A servo motor turns the first gear of a robot's forearm drive through this pinion. Its shaft is 14 mm thick with a flat 1 mm deep and stands 24 mm out of a collar, the datum; the mating wheel has 68 teeth of module 0.8 and 20°, lies 34 mm off the shaft's axis, and is 6 mm wide, from 43 to 49 mm beyond the collar, while a 27 mm hole surrounds the shaft up to 42 mm. The motor's brake can load it with 1.3 N m, it runs in grease at about 4,000 rpm, and 1,500 are wanted each year.

A centre distance of 34 mm with 68 teeth of module 0.8 leaves 17 teeth for the pinion. Their root is only 11.6 mm across, less than the 14 mm shaft, so the teeth cannot sit over it. They stand on a solid stub beyond the shaft's end instead.

The hub is 24 mm in diameter and 28 mm long, clears the 27 mm hole, and has a blind bore 24 mm deep. An M5 set screw bears on the shaft's flat. An 11.2 mm neck gives the hob room to run out before the hub. The teeth are 7.5 mm long and overlap the wheel at both ends.

At 1.3 N m the tooth force is 1.3 / 0.0068 = 191 N. With its radial part, 203 N at 18 mm bends the neck to 203 × 18 / 138 = 26 MPa.

It is 16MnCr5, turned and hobbed, then carburised on the teeth only, so the threaded hub stays tough. The bore is ground last to run true.

The part in build123d (millimetres):

```python
"""J4 motor pinion."""

import math
from typing import NamedTuple
from build123d import *

PX = (1, 0, 0)
PY = (0, 1, 0)
PZ = (0, 0, 1)
NZ = (0, 0, -1)
ORIGIN = (0, 0, 0)
HANGING = (Align.CENTER, Align.CENTER, Align.MAX)


class Holes(NamedTuple):
    """Equal holes: their mouths, the way out of the metal, "drill", "tap" or "ream", and a counterbore (d, depth)."""
    at: list
    out: tuple
    kind: str
    d: float
    depth: float
    through: bool = False
    seat: tuple = None
    fine: float = None

    @property
    def pitch(self):
        return self.fine or PITCH[self.d]


class Gear(NamedTuple):
    """Involute spur teeth, 20 degrees, between two heights of their piece."""
    module: float
    teeth: int
    z0: float
    z1: float

    @property
    def r(self):
        return self.module * self.teeth / 2

    @property
    def tip(self):
        return self.r + self.module


class Motor(NamedTuple):
    side: float
    pilot: float
    pcd: float
    screw: int
    flange: float
    shaft: float
    shaft_l: float
    stator_l: float
    brake_l: float
    encoder_l: float
    rotor: float
    leads: int  # 1: the plugs point to the flange, -1: away from it, 0: they go on from the encoder's end
    power_lead: float

    @property
    def keyed(self):
        return self.side > 60

    @property
    def flat(self):
        return self.shaft / 2 - (1 if self.shaft > 10 else 0.5)


def polar(r, angle, centre=(0, 0)):
    return centre[0] + r * math.cos(math.radians(angle)), centre[1] + r * math.sin(math.radians(angle))


def spaced(count, first=0):
    return tuple(first + k * 360 / count for k in range(count))


PITCH = {3: 0.5, 4: 0.7, 5: 0.8, 6: 1, 8: 1.25, 10: 1.5, 12: 1.75, 16: 2}
BACKLASH = 0.06  # off each tooth; the flanks stay as hobbed and hardened
J4_MOTOR = Motor(60, 50, 70, 4, 6, 14, 30, 70, 24, 22, 32, -1, 7)
MOTOR_COLLAR = 6
J4_PINION = Gear(0.8, 17, 42.5, 50)
PINION_HUB_R, J4_PINION_HUB = 12, 28
J4_PINION_BLANK = [(0, 0), (PINION_HUB_R, 0, 0.5), (PINION_HUB_R, J4_PINION_HUB), (5.6, J4_PINION_HUB), (5.6, J4_PINION.z0), (J4_PINION.tip, J4_PINION.z0), (J4_PINION.tip, J4_PINION.z1), (0, J4_PINION.z1)]
J4_PINION_BORE = Holes([ORIGIN], NZ, "ream", J4_MOTOR.shaft, J4_MOTOR.shaft_l - MOTOR_COLLAR)
PINION_SET_TAP = Holes([(PINION_HUB_R, 0, 8)], PX, "tap", 5, 7, True)


def along(point, way, spin=0):
    """The place at a point whose z axis runs that way, turned about it by spin."""
    across = PY if abs(way[0]) > 0.1 else PX
    return Location(Plane(origin=point, x_dir=across, z_dir=way)) * Rot(0, 0, spin)


def outline(corners):
    """A face through corners (u, v) or (u, v, radius)."""
    points, arcs = [Vector(c[0], c[1]) for c in corners], []
    for k, p in enumerate(points):
        r = corners[k][2] if len(corners[k]) > 2 else 0
        a, b = (points[k - 1] - p).normalized(), (points[(k + 1) % len(points)] - p).normalized()
        half = math.acos(a.dot(b)) / 2
        arcs.append((p + a * r / math.tan(half), p + (a + b).normalized() * (r / math.sin(half) - r), p + b * r / math.tan(half)) if r else (p, p, p))
    return closed(arcs)


def closed(arcs):
    edges = []
    for (start, middle, end), following in zip(arcs, arcs[1:] + arcs[:1]):
        if (end - start).length > 1e-6:
            edges.append(Edge.make_three_point_arc(start, middle, end))
        if (following[0] - end).length > 1e-6:
            edges.append(Edge.make_line(end, following[0]))
    return Face(Wire(edges))


def chamfered(profile):
    """A turned profile (r, z) or (r, z, chamfer) with its chamfers drawn out."""
    points = []
    for k, (r, z, *chamfer_size) in enumerate(profile):
        for other in (profile[k - 1], profile[(k + 1) % len(profile)]) if chamfer_size else ():
            share = chamfer_size[0] / math.dist((r, z), other[:2])
            points.append((r + (other[0] - r) * share, z + (other[1] - z) * share))
        if not chamfer_size:
            points.append((r, z))
    return points


def turn(profile, place=Location(), mode=Mode.ADD):
    revolve(place * (Plane.XZ * outline(chamfered(profile))), Axis.Z.located(place), mode=mode)


def drilled_depth(holes):
    """How deep the first drill goes at its full diameter."""
    return holes.depth + (0 if holes.through or holes.kind == "drill" else 1 if holes.kind == "ream" else 2 * holes.pitch)


def first_drill(holes):
    return round(holes.d - holes.pitch + 0.001, 1) if holes.kind == "tap" else holes.d - 0.2 * (holes.kind == "ream")


def drill(*patterns):
    for holes in patterns:
        with Locations(*(along(p, holes.out) for p in holes.at)):
            Cylinder(holes.d / 2, holes.depth, align=HANGING, mode=Mode.SUBTRACT)
            if drilled_depth(holes) > holes.depth:
                Cylinder(first_drill(holes) / 2, drilled_depth(holes), align=HANGING, mode=Mode.SUBTRACT)
            if holes.seat:
                Cylinder(holes.seat[0] / 2, holes.seat[1], align=HANGING, mode=Mode.SUBTRACT)


def cut_teeth(gear):
    """Cuts the gaps into a blank; a tooth stands on +x."""
    base, root = gear.r * math.cos(math.radians(20)), gear.r - 1.25 * gear.module
    involute = lambda r: math.degrees(math.sqrt((r / base) ** 2 - 1) - math.acos(base / r))
    half_tooth = lambda r: 90 / gear.teeth - math.degrees(BACKLASH / 2 / gear.r) + involute(gear.r) - involute(max(r, base))
    low, step = max(base, root), 360 / gear.teeth
    radii = [low + (gear.tip + 0.1 - low) * f for f in (0, 0.1, 0.3, 0.6, 1)]
    left, right = [Vector(polar(r, half_tooth(r))) for r in radii], [Vector(polar(r, step - half_tooth(r))) for r in radii]
    floor = [right[0], *([Vector(polar(root, step - half_tooth(root))), Vector(polar(root, half_tooth(root)))] if root < base else []), left[0]]
    mouth = [left[-1], Vector(polar(gear.tip + 1, step / 2)), right[-1]]
    gap = Face(Wire([Edge.make_spline(left), Edge.make_spline(right), *(Edge.make_line(a, b) for run in (floor, mouth) for a, b in zip(run, run[1:]))]))
    extrude([Pos(0, 0, gear.z0) * Rot(0, 0, a) * gap for a in spaced(gear.teeth)], gear.z1 - gear.z0, dir=PZ, mode=Mode.SUBTRACT)


with BuildPart() as pinion:
    turn(J4_PINION_BLANK)
    drill(J4_PINION_BORE, PINION_SET_TAP)
    cut_teeth(J4_PINION)

result = pinion.part
```
